This housing carries a metering pump's shaft bearings and receives its plug-on drive. It stays dry. Heights are from its lower face.

From below, a 16 mm seal retainer stands 2 mm up into it. On that sit two 625 bearings (16 × 5 mm), up to 12 mm; the shaft pushes them upward with 63 N. A coupling of 13.5 mm diameter turns above them, from 13.5 mm. The drive's flange, 35 mm across, must rest at 26.5 mm. Its spigot is 18.96 mm in diameter and 7.5 mm long, with 90° conical seats on four sides, 5.2 mm below the flange. Four screw heads, 5.5 mm across, stand 2 mm out of the flange at 13.5 mm radius, on the diagonals. M3 threads in the pump body lie on the same four axes, 13 mm below your lower face.

The drive must come off without disturbing the bearings or the seals under them, and go back without rocking. 400 a year.

Everything is concentric, so it is turned from 35 mm bar; being dry and lightly loaded, it can be 6061. The 16 mm bore runs 12 mm up and takes retainer and bearings in line. It ends in a 14.2 mm bore, whose 0.9 mm shoulder carries the 63 N at about 2.3 MPa, on the 0.6 mm that the bearing's corner chamfer leaves in contact, and leaves the coupling 0.35 mm all round. The top is bored to 19 mm for the spigot, 8 mm deep, so the flange seats first.

Four tie screws go through to the pump body in counterbores 6 mm wide and 6 mm deep. The M3 heads fill half that depth, and the drive's own screw heads drop into the rest and key it against turning. So the drive lifts off while the ties stay tight.

Two opposed M3 set screws hold the spigot. They sit at 21 mm, 0.3 mm below its conical seats, so tightening them draws the flange down.

CAD program (CadQuery, mm):

```python
"""Upper seal housing."""

import cadquery as cq

CLEAR = {2.5: 2.9, 3: 3.4, 4: 4.5, 5: 5.5, 6: 6.6}
BREAK, LEAD_IN = 0.3, 0.5

END_L = 13
HOUSING_L = 64
SEAL_L = 13
UPPER_L = 26.5
S_END = 31.5
S_HOUSING = S_END + END_L
S_SEAL = S_HOUSING + HOUSING_L
S_UPPER = S_SEAL + SEAL_L
BODY_D = 35
BEARING_D = 16
BEARING_W = 5
LIP_W = 3.6
LIP_Z = 2.3
RETAINER_Z = LIP_Z + 2 * LIP_W
RETAINER_L = 5.5
S_RETAINER = S_SEAL + RETAINER_Z
S_BEARING = S_RETAINER + RETAINER_L
S_CLIP = S_BEARING + 2 * BEARING_W
COUPLING_ROOM = 14.2
TIE_R = 13.5
TIE_D, TIE_BORE, TIE_DEPTH = CLEAR[3], 6, 6
SPIGOT_D = 19
SPIGOT_L = 7.5
LOCK_Z = 21
LOCK_D = 3

# body, bored for the spigot from above and for the bearings from below
housing = (
    cq.Workplane("XY")
    .circle(BODY_D / 2)
    .extrude(UPPER_L)
    .faces(">Z")
    .workplane()
    .cboreHole(COUPLING_ROOM, SPIGOT_D, SPIGOT_L + 0.5)
    .faces("<Z")
    .workplane()
    .hole(BEARING_D, S_CLIP - S_UPPER)
)

housing = (
    housing.faces("<Z").edges(cq.selectors.RadiusNthSelector(0)).chamfer(LEAD_IN)
    .faces("<Z").edges(cq.selectors.RadiusNthSelector(-1)).chamfer(BREAK)
    .faces(">Z").edges().chamfer(BREAK)
)

# tie screws
housing = (
    housing.faces(">Z")
    .workplane(origin=(0, 0, UPPER_L))
    .polarArray(TIE_R, 45, 360, 4)
    .cboreHole(TIE_D, TIE_BORE, TIE_DEPTH)
)

# the two opposed set screws, on -x and +x, open into the spigot bore
lock_holes = (
    cq.Workplane("YZ", origin=(0, 0, LOCK_Z))
    .circle(LOCK_D / 2)
    .extrude(BODY_D / 2 + 1, both=True)
)

result = housing.cut(lock_holes)
```
